A robotic mower's controls sit in this housing, under a hinged lid. Heights are above the deck it is screwed to; y runs forwards from the drive axle.

- Screws come from below: (±60, -80) and (±60, 100) at 18 mm, (±48, 178) at 0. A foam gasket on the deck, 2.5 mm thick when free, is squeezed to 1.7 mm.
- Lid: 4 mm pin at y 214, height 9; push latch 10 x 40 mm at y -44, top at 50.5.
- Stop button, 80 x 38 mm, middle at y -78: 4 mm pin at y -22, height 48. Two stems at x ±27 sink 2.5 mm to switches inside. It can be struck with 200 N. Two springs 9.6 mm across, at (±11, -78), lift it against two screws at (±31, -46).
- Display window 66 x 18 mm at y 68, closed by a glued glass 70 x 22 x 1 mm; flat self-adhesive keypad 94 x 100 mm around it, its tail going down through a slot that it covers.
- Inside, screwed on from below: the switches' board at (±38, -87) and (±38, 13), its top at 19.6 mm; the display's board at (±37.5, 52.5) and (±37.5, 83.5), its top at 26.4 mm.
- An 18 mm dial shaft at y 140 needs six marks.
- At the top edge the surrounding body leaves 161 mm of width, less 8 mm of movement each way.
- Sun and rain; no water inside. 8,000 a year.

Rain will get past the lid, so I treat everything under it as outdoors and let it drain. The top is three decks, 40, 36 and 19 mm up, stepping down towards the front, and a gutter empties the button's well to both sides. Each moving stem or shaft has its own barrier: a 3 mm collar round each stem's hole takes a rubber boot, and a raised ring round the dial shaft takes a seal.

The housing is 144 mm wide, which leaves the moving body its 8 mm. ASA stands the sun unpainted. It is moulded with 2.5 mm walls, and slides form the holes for both pins.

The screws that hold the housing enter bosses from below, so none pierces the top. A cross wall closes the sealed room behind the lid's pin.

A struck button lands on the well's floor at its rear edge and on a low rib at its front, so the 200 N goes into the housing and not into pin or switches. The six marks are 0.4 mm deep and grow longer with the cutting height.

The part in CadQuery (millimetres):

```python
"""Console. Heights are from the ground here: the deck it is screwed to is at z = 196."""

import math
import cadquery as cq


def tan(degrees):
    return math.tan(math.radians(degrees))


def both(half):
    """A right half of (x, ...) rows, followed by its mirror image."""
    return [*half, *[(-x, *rest) for x, *rest in reversed(half) if x]]


def oblong(half_x, y0, y1, radius):
    return both([(half_x, y0, radius), (half_x, y1, radius)])


BOSS = 9
PILOT = 3.4
SMALL_BOSS = 6.4
SMALL_PILOT = 2.3
BOARD = 1.6
SEAL_GAP = 1.7
TOP_DECK = 196
PEDESTAL = 214
SPINDLE = (0, 140)
CUT_LOW = 25
CUT_SET = 39
NOTCHES = 6  # cutting heights, in steps of 7 mm
LEAD = 42
LOWEST = (CUT_LOW - CUT_SET) * 360 / LEAD
SHAFT_D = 18
KNOB_FOOT = 216
TICK_R = 30
CONSOLE_WALL, CONSOLE_HALF, CONSOLE_REAR, CONSOLE_BOW, SEAM_Y = 2.5, 72, -118, 8, -58.5
TERRACE = [(0, 13), (4, 6), (13, 5), (17, 0)]  # drawn in from the edge, below the top
CONSOLE_TOP, CROWN_Y, CROWN_Z, CROWN_R = 253, 2, 255.5, 700
LID_KNEE = 168
HINGE_Y = 214
HINGE_Z = 205
HINGE_HALF = 54
PIN_D = 4
PIN_EYE, PIN_BEARING = PIN_D + 0.1, PIN_D + 0.2
CONSOLE_FOOT = TOP_DECK + SEAL_GAP
BULKHEAD = 205.5
LATCH_AT, LATCH_Z, LID_PRESS = (0, -44), 246.5, 0.4  # push latch: pressed this many degrees at its ribs, the lid springs up
LATCH_D = 10
LATCH_LENGTH = 40
BUTTON_HALF = 40
BUTTON_REAR = -97
BUTTON_WALL = 2
BUTTON_GAP = 2.6
BUTTON_Y = -78
BUTTON_FLOOR = 236
STOP_Y, STOP_Z, STOP_SWING = -22, 244, 2.6  # the button's hinge, under the lid
ARM_X, ARM_HALF, ARM_TOP, ARM_REST_Y, STOP_LUG_OUT = 31, 7, 248, -46, 42
BOOT_COLLAR_D, BOOT_COLLAR = 12, 3
SPRINGS = (11, -11)
SPRING_D = 9.6
SPRING_WIRE = 0.8
APRON = oblong(49, SEAM_Y + 2, 0, 0)
KEY_WELL, KEY_DECK = oblong(49, -13, 104, 6), 232
KNOB_WELL, KNOB_DECK = oblong(41, 93, 210, 14), 215
DISPLAY_Y, DISPLAY_Z = 68, 220.8
DISPLAY_SCREWS = [(x, DISPLAY_Y + y) for x in (-37.5, 37.5) for y in (-15.5, 15.5)]
CONSOLE_SCREWS, NOSE_SCREWS = both([(60, -80), (60, 100)]), both([(48, 178)])
PANEL_AT = (0, -37, 214)
PANEL_HOLES = [(x, y) for x in (-38, 38) for y in (-50, 50)]
STOP_SWITCHES = (27, -27)


def bends_of(corners):
    """At each corner: its point, the ways in and out, and the angle between them."""
    points = [cq.Vector(c[0], c[1]) for c in corners]
    ways = [(b - a).normalized() for a, b in zip(points, points[1:] + points[:1])]
    return [(p, a, b, math.atan2(a.cross(b).z, a.dot(b))) for p, a, b in zip(points, ways[-1:] + ways, ways)]


def grown(corners, grow):
    """Corners (x, y, radius), counter-clockwise, grown all round."""
    rows = []
    for (p, a, b, turn), (_, _, r) in zip(bends_of(corners), corners):
        tip = p + cq.Vector(a.y + b.y, -a.x - b.x) * (grow / (1 + a.dot(b)))
        rows.append((tip.x, tip.y, r and max(r + math.copysign(1, turn) * grow, 0.6)))
    return rows


def outline(corners, z, grow=0.0):
    """A wire through rounded corners, at height z."""
    corners, edges = grown(corners, grow), []
    for (tip, a, b, turn), (_, _, radius) in zip(bends_of(corners), corners):
        reach = radius * abs(math.tan(turn / 2))
        edges.append((tip - a * reach, tip + b * reach, a))
    rim = [cq.Edge.makeLine(edges[k - 1][1], start) for k, (start, _, _) in enumerate(edges)]
    rim += [cq.Edge.makeTangentArc(start, way, end) for start, end, way in edges if (end - start).Length > 1e-6]
    return cq.Wire.assembleEdges(rim).moved(cq.Location((0, 0, z)))


def prism(corners, wide, narrow, draft=1.0, grow=0.0):
    """The outline at height wide, drawn in by the draft as far as height narrow."""
    face = cq.Face.makeFromWires(outline(corners, wide, grow))
    return cq.Solid.extrudeLinear(face, cq.Vector(0, 0, narrow - wide), draft)


def pegs(d, wide, narrow, places, draft=0.5):
    """Round bosses or core pins, d across at height wide."""
    length, way = abs(narrow - wide), cq.Vector(0, 0, math.copysign(1, narrow - wide))
    solids = []
    for x, y in places:
        base = cq.Vector(x, y, wide)
        if draft:
            solids.append(cq.Solid.makeCone(d / 2, d / 2 - length * tan(draft), length, base, way))
        else:
            solids.append(cq.Solid.makeCylinder(d / 2, length, base, way))
    return cq.Workplane().newObject(solids)


def rib(a, b, thick, root, tip, draft=0.6):
    """A drafted rib from point a to point b of the plan."""
    side = cq.Vector(b[1] - a[1], a[0] - b[0]).normalized() * (thick / 2)
    return prism([(p[0] + s * side.x, p[1] + s * side.y, 0) for p, s in ((a, 1), (b, 1), (b, -1), (a, -1))], root, tip, draft)


def crown(y, below=0.0):
    """Height of the lid's arc, or of an arc below it."""
    return CROWN_Z - CROWN_R + math.sqrt((CROWN_R - below) ** 2 - (y - CROWN_Y) ** 2)


def arched(section):
    """A section (x, depth below the crown), swept along the lid's arc."""
    centre = (0, CROWN_Y, CROWN_Z - CROWN_R)
    return (
        cq.Workplane("XZ", origin=centre)
        .polyline([(x, CROWN_R - below) for x, below in section])
        .close()
        .revolve(35, (0, 0, 0), (-1, 0, 0))
        .rotate(centre, (-1, *centre[1:]), -13)
    )


def tail_plan(inset, front):
    half, rear = CONSOLE_HALF - inset, CONSOLE_REAR + inset
    return [(0, rear - CONSOLE_BOW * 1.5, 200 - 2 * inset), (half, rear, 7), (half, front, 0), (-half, front, 0), (-half, rear, 7)]


def button_plan(front):
    return both([(BUTTON_HALF, BUTTON_REAR, 8), (BUTTON_HALF, front, 3.5)])


def console_plan(front):
    """At the console's foot."""
    back, side, _, _, _ = tail_plan(0, 0)
    nose = HINGE_HALF - 0.7
    plan = both([back, side, (CONSOLE_HALF, LID_KNEE - 8, 20), (nose, HINGE_Y - 23, 10), (nose, front, 0)])
    return grown(plan, (CONSOLE_TOP - TERRACE[0][1] - CONSOLE_FOOT) * tan(1))


def console_body(wall):
    """The console's outside, or what lies a wall further in."""
    rim = arched([(-80, 13.4 + wall), (-80, 90), (80, 90), (80, 13.4 + wall)])
    rim = rim.rotate((0, HINGE_Y, HINGE_Z), (1, HINGE_Y, HINGE_Z), 0.8 * LID_PRESS)  # with room to press the lid
    edge = CONSOLE_TOP - TERRACE[0][1]
    steps = [
        outline(tail_plan(inset + wall + 0.5, SEAM_Y - wall - (13 - below) * 0.03), CONSOLE_TOP - below - wall)
        for inset, below in TERRACE
    ]
    body = (
        cq.Workplane(obj=prism(console_plan(HINGE_Y + 4), CONSOLE_FOOT, edge + 4, 1, -wall))
        .intersect(rim.union(prism(oblong(90, CONSOLE_REAR - 20, SEAM_Y - wall, 0), CONSOLE_FOOT, edge - wall, 0)))
        .union(cq.Solid.makeLoft(steps, True))
        .cut(prism(button_plan(SEAM_Y + 6), CONSOLE_TOP + 1, BUTTON_FLOOR - wall, 2, BUTTON_GAP + wall))
        # gutter: it drains the button's well and the lid's seam to both sides
        .cut(prism(oblong(90, SEAM_Y + 1.2, SEAM_Y + 6, 0), CONSOLE_TOP + 1, BUTTON_FLOOR - wall, 1, 0.8 + wall))
    )
    for well, deck in ((APRON, BUTTON_FLOOR), (KEY_WELL, KEY_DECK), (KNOB_WELL, KNOB_DECK)):
        body = body.cut(prism(well, CONSOLE_TOP, deck - wall, 2, 0.8 + wall))
    return body


def stop_drop(y):
    """How far the stop button sinks there."""
    return (STOP_Y - y) * math.sin(math.radians(STOP_SWING))


PANEL_SCREWS = [(PANEL_AT[0] + x, PANEL_AT[1] + y) for x, y in PANEL_HOLES]
BUTTON_SKIRT = BUTTON_FLOOR + stop_drop(BUTTON_REAR)
ARM_RESTS, ARM_REST_Z = [(s * ARM_X, ARM_REST_Y) for s in (1, -1)], BUTTON_SKIRT + BUTTON_WALL
STEMS = [(x, BUTTON_Y) for x in STOP_SWITCHES]


def spring_seats(root, tip):
    half = SPRING_D / 2 - SPRING_WIRE - 0.4
    webs = []
    for x in SPRINGS:
        webs.append(rib((x - half, BUTTON_Y), (x + half, BUTTON_Y), 1.4, root, tip, 2))
        webs.append(rib((x, BUTTON_Y - half), (x, BUTTON_Y + half), 1.4, root, tip, 2))
    return cq.Workplane().newObject(webs)


deck, floor = KEY_DECK - CONSOLE_WALL, BUTTON_FLOOR - CONSOLE_WALL
bulkhead = console_body(CONSOLE_WALL / 2).intersect(
    rib((-60, BULKHEAD - 0.8), (60, BULKHEAD - 0.8), 2.8, KNOB_DECK, CONSOLE_FOOT)
)
console = console_body(0).cut(console_body(CONSOLE_WALL)).union(bulkhead)

for (x, y), foot in [*[(p, PEDESTAL) for p in CONSOLE_SCREWS], *[(p, TOP_DECK) for p in NOSE_SCREWS]]:
    roof = CONSOLE_TOP - 7 if y < SEAM_Y else crown(y, 15.6)
    console = console.union(pegs(BOSS, roof, foot, [(x, y)])).cut(pegs(PILOT + 0.1, foot, roof - 2, [(x, y)], 0.6))

for x, y in PANEL_SCREWS:
    root, tip = floor if y < SEAM_Y else deck, PANEL_AT[2] + BOARD
    console = console.union(pegs(SMALL_BOSS, root + 1, tip, [(x, y)])).cut(pegs(SMALL_PILOT, tip, root - 0.2, [(x, y)], 0.6))

console = (
    console.union(pegs(5.4, deck + 1, DISPLAY_Z + BOARD, DISPLAY_SCREWS))
    .cut(pegs(1.7, DISPLAY_Z + BOARD, deck, DISPLAY_SCREWS, 0))
    .cut(prism(oblong(33, DISPLAY_Y - 9, DISPLAY_Y + 9, 1), deck, KEY_DECK, 0))
    .cut(prism(oblong(35.2, DISPLAY_Y - 11.2, DISPLAY_Y + 11.2, 1), KEY_DECK - 1, KEY_DECK, 0))
    # slot for the keypad's tail
    .cut(cq.Workplane(origin=(12, 25, deck)).box(20, 3, KEY_DECK - deck, centered=False))
    .union(pegs(BOOT_COLLAR_D, BUTTON_FLOOR, BUTTON_FLOOR + BOOT_COLLAR, STEMS, 0.6))
    .union(spring_seats(BUTTON_FLOOR, BUTTON_FLOOR + 4))
    .cut(pegs(BOOT_COLLAR_D - 4, BUTTON_FLOOR + BOOT_COLLAR, floor, STEMS, 0.6))
    # a slammed button lands on this and on its rear edge
    .union(rib((-18, SEAM_Y - 1.7), (18, SEAM_Y - 1.7), 2, BUTTON_FLOOR, BUTTON_SKIRT - stop_drop(SEAM_Y - 2.6)))
    .union(pegs(SMALL_BOSS, BUTTON_FLOOR - 1, ARM_REST_Z, ARM_RESTS))
    .union(pegs(SMALL_BOSS, BUTTON_FLOOR - 1, ARM_REST_Z - 11, ARM_RESTS))
    .cut(pegs(SMALL_PILOT, ARM_REST_Z, ARM_REST_Z - 9.4, ARM_RESTS, 0))
)

inner = ARM_X + ARM_HALF + 0.3
for s in (1, -1):
    lug_x = s * (inner + STOP_LUG_OUT) / 2
    console = console.union(rib((lug_x, STOP_Y - 6), (lug_x, STOP_Y + 6), STOP_LUG_OUT - inner, BUTTON_FLOOR, ARM_TOP + 0.5))

console = (
    console.union(pegs(LATCH_D + 5, BUTTON_FLOOR - 1, LATCH_Z, [LATCH_AT], 0.6))
    .union(pegs(LATCH_D + 5, BUTTON_FLOOR - 1, LATCH_Z - LATCH_LENGTH - 3, [LATCH_AT], 0.6))
    .cut(pegs(LATCH_D, LATCH_Z, LATCH_Z - LATCH_LENGTH - 1, [LATCH_AT], 0))
    .union(pegs(SHAFT_D + 11, KNOB_DECK, KNOB_FOOT, [SPINDLE], 5))  # the V-ring runs on this
    .cut(pegs(SHAFT_D + 2, KNOB_FOOT, KNOB_DECK - CONSOLE_WALL, [SPINDLE], 0.6))
)

for k in range(NOTCHES):  # the higher the cut, the longer its tick
    tick = rib((TICK_R, 0), (TICK_R + 3 + k, 0), 1.4, KNOB_DECK, KNOB_DECK - 0.4, 5)
    console = console.cut(tick.moved(cq.Location((*SPINDLE, 0), (0, 0, 1), -90 - LOWEST - 360 * k / NOTCHES)))

console = console.cut(
    cq.Workplane("YZ").center(HINGE_Y, HINGE_Z).circle(PIN_BEARING / 2).extrude(60, both=True)
).cut(
    cq.Workplane("YZ").center(STOP_Y, STOP_Z).circle(PIN_EYE / 2).extrude(45, both=True)
)

result = console
```
